- Each wing of a survey drone has a control servo inside. This part holds the servo and closes the opening through which it is serviced from below.
- Datum: centre of the opening, on the face of the battens above it. That face is 1.2 mm inside the wing's outer surface.
- Opening: 38 mm spanwise by 50 mm fore and aft, corners 3 mm. M2.5 threads in the battens at 21.3 mm fore and aft. Only screw heads may stand out below the wing, by up to 2 mm.
- Servo: shaft spanwise, 19.3 mm above the datum; case 12 mm high and 23 mm fore and aft. Its lugs have holes 28 mm apart, at shaft height, and their inboard faces lie over the middle of the opening.
- A three-pin plug, 7.7 x 5.8 x 9 mm, must come out with the servo.
- Stall torque 0.25 N·m; the pushrod pulls fore and aft with 9.3 N, about 19 mm outboard of the lugs' inboard faces.
- Yearly need: 120.

Door and bracket are one part here, so two screws release the servo with its arm and plug once the pushrod is unhooked. PA12 is tough enough for self-tapping servo screws, and 120 a year does not pay for a mould.

The plate is 37.4 x 49.4 mm, which leaves 0.3 mm all round, and 1.2 mm thick, so it lies flush with the wing. The two button heads stand 1.4 mm below it.

Two posts, 6 x 4.8 mm, stand inboard of the lugs, each with a 1.8 mm pilot hole at shaft height. Sharing the pushrod's 9.3 N, each sees 4.7 N x 19.3 mm = 90 N·mm at its foot. The pull's offset bends them sideways too; together I estimate 9 MPa. A 1.2 mm web joins them and stops 0.2 mm under the servo. The plug lies on the plate below the case.

The tray is sintered on edge, so the layers run along the posts and are not peeled apart by bending.

The model, in build123d:

```python
"""Servo tray. Shuts the opening in the panel, and comes out of it with servo, arm and plug; a post stands behind each of the servo's lugs."""

import math
from bisect import bisect
from build123d import *

CHORD_Z = 34  # the plane through the leading and trailing edges; the skids stand on z = 0
JOINT_X, TIP_X = 139, 498
ROOT_LE, ROOT_TE, TIP_LE, TIP_TE = 348, -18, 52, -95
UP, DOWN = 1, -1
WING_TOP = [(0, 0), (0.15, 12.8), (0.3, 24.3), (0.45, 32.5), (0.6, 32.5), (0.75, 23.5), (0.9, 9), (1, 0)]
TIP_DEPTH = 0.35
UNDER_SLOPE, FLAT_FROM, CHIN = 0.04, 0.5, 2.2  # the underside is flat behind this station, and curves up by this power ahead of it
SKIN = 0.8
WEB = 0.8
BOND, SLOT_PLAY = 0.1, 0.2  # glue line; play of a piece in its pocket
EDGE = SKIN + BOND / 2  # half the trailing edge
ELEVON_IN = 182
ELEVON_OUT = 418
ELEVON_CHORD = 33.5
SERVO_AT = (289, 117, 47)
SERVO_CASE = (23, 23, 12)
SERVO_OFFSET = -5.5
SERVO_LUG = (-13, 2, 32)
SERVO_HOLES = 28
SERVO_DOOR, DOOR_PLAY, DOOR_PLATE, DOOR_SCREW_Y = (38, 50, 3), 0.3, 1.2, 21.3  # the opening under the servo, and the tray that shuts it
SERVO_BAY = (249 + WEB, 300)


def smooth(rows, start=None, end=None):
    """The cubic spline through rows (u, v), with these slopes at its ends if given."""
    u, v = zip(*rows)
    h = [b - a for a, b in zip(u, u[1:])]
    d = [(b - a) / w for a, b, w in zip(v, v[1:], h)]
    system = [(0, 2, 1, 3 * d[0]) if start is None else (0, 1, 0, start)]
    system += [(h[i], 2 * (h[i - 1] + h[i]), h[i - 1], 3 * (h[i] * d[i - 1] + h[i - 1] * d[i])) for i in range(1, len(h))]
    system += [(1, 2, 0, 3 * d[-1]) if end is None else (0, 1, 0, end)]
    upper, slope = [0], [0]
    for a, b, c, r in system:
        pivot = b - a * upper[-1]
        upper, slope = upper + [c / pivot], slope + [(r - a * slope[-1]) / pivot]
    for i in range(len(u) - 1, 0, -1):
        slope[i] -= upper[i] * slope[i + 1]

    def value(at):
        i = min(max(bisect(u, at) - 1, 0), len(h) - 1)
        t = (at - u[i]) / h[i]
        return (1 - t) ** 2 * ((1 + 2 * t) * v[i] + t * h[i] * slope[i + 1]) + t * t * ((3 - 2 * t) * v[i + 1] + (t - 1) * h[i] * slope[i + 2])
    return value


PANEL_SPAN = TIP_X - JOINT_X
LE_SLOPE, TE_SLOPE = (TIP_LE - ROOT_LE) / PANEL_SPAN, (TIP_TE - ROOT_TE) / PANEL_SPAN
HINGE_SWEEP = math.degrees(math.atan(-TE_SLOPE))
wing_top = smooth(WING_TOP)


def wing(x, s, side):
    """A point on the outside of the wing panel."""
    out = x - JOINT_X
    le, te = ROOT_LE + LE_SLOPE * out, ROOT_TE + TE_SLOPE * out
    y = le + (te - le) * s * s
    if side == UP:
        return x, y, CHORD_Z + (1 + (TIP_DEPTH - 1) * out / PANEL_SPAN) * wing_top(s) + EDGE * s * s
    return x, y, CHORD_Z - (UNDER_SLOPE * (y - te) + EDGE) * (1 - max(1 - s / FLAT_FROM, 0) ** CHIN)


def normal(surface, x, s, side, step=1e-4):
    along = Vector(surface(x, s + step, side)) - Vector(surface(x, s - step, side))
    across = Vector(surface(x + step, s, side)) - Vector(surface(x, s, side))
    return along.cross(across).normalized() * side


def trailing_edge(x):
    return ROOT_TE + TE_SLOPE * (x - JOINT_X)


def hinge_line(x):
    return trailing_edge(x) + ELEVON_CHORD / math.cos(math.radians(HINGE_SWEEP))


def on_panel(x, y):
    """A point on the flat underside of the wing."""
    return Vector(x, y, CHORD_Z - EDGE - UNDER_SLOPE * (y - trailing_edge(x)))


OUTBOARD = Vector(1, TE_SLOPE, 0).normalized()  # hinge, servo shaft and rod ends are all parallel to the trailing edge
ELEVON_MID = (ELEVON_IN + ELEVON_OUT) / 2
HINGE = Plane(on_panel(ELEVON_MID, hinge_line(ELEVON_MID)), OUTBOARD, -normal(wing, ELEVON_MID, 0.8, DOWN))
MOUNT = Plane(SERVO_AT, OUTBOARD, HINGE.z_dir)  # the servo's case lies parallel to the panel
DOOR_Z = DOOR_PLATE - HINGE.to_local_coords(Vector(SERVO_AT)).Z  # where the tray bears on the battens
DOOR_X = (sum(SERVO_BAY) / 2 - MOUNT.from_local_coords((0, SERVO_OFFSET, DOOR_Z)).X) / OUTBOARD.X
MAX_Z = (Align.CENTER, Align.CENTER, Align.MAX)


def block(u0, u1, v0, v1, radius=0, mode=Mode.ADD):
    with Locations(((u0 + u1) / 2, (v0 + v1) / 2)):
        RectangleRounded(abs(u1 - u0), abs(v1 - v0), radius, mode=mode) if radius else Rectangle(abs(u1 - u0), abs(v1 - v0), mode=mode)


def disc(u, v, d, mode=Mode.SUBTRACT):
    with Locations((u, v)):
        Circle(d / 2, mode=mode)


(wide, long, radius), lug, shaft = SERVO_DOOR, SERVO_LUG[0] - DOOR_X, -DOOR_Z
with BuildPart() as tray:
    with BuildSketch():
        RectangleRounded(wide - 2 * DOOR_PLAY, long - 2 * DOOR_PLAY, radius - DOOR_PLAY)
        for end in (1, -1):
            disc(0, end * DOOR_SCREW_Y, 2.9)
    extrude(amount=-DOOR_PLATE)
    with BuildSketch():
        block(lug - 1.2, lug, -SERVO_HOLES / 2, SERVO_HOLES / 2)
    extrude(amount=shaft - SERVO_CASE[2] / 2 - SLOT_PLAY)
    for end in (1, -1):
        y = end * SERVO_HOLES / 2
        with BuildSketch():
            block(lug - 6, lug, y - end * 2.2, y + end * 2.6)
        extrude(amount=shaft + 3)
        with Locations(Pos(lug, y, shaft) * Rot(0, 90, 0)):
            Cylinder(1.8 / 2, 6, align=MAX_Z, mode=Mode.SUBTRACT)

result = tray.part
```
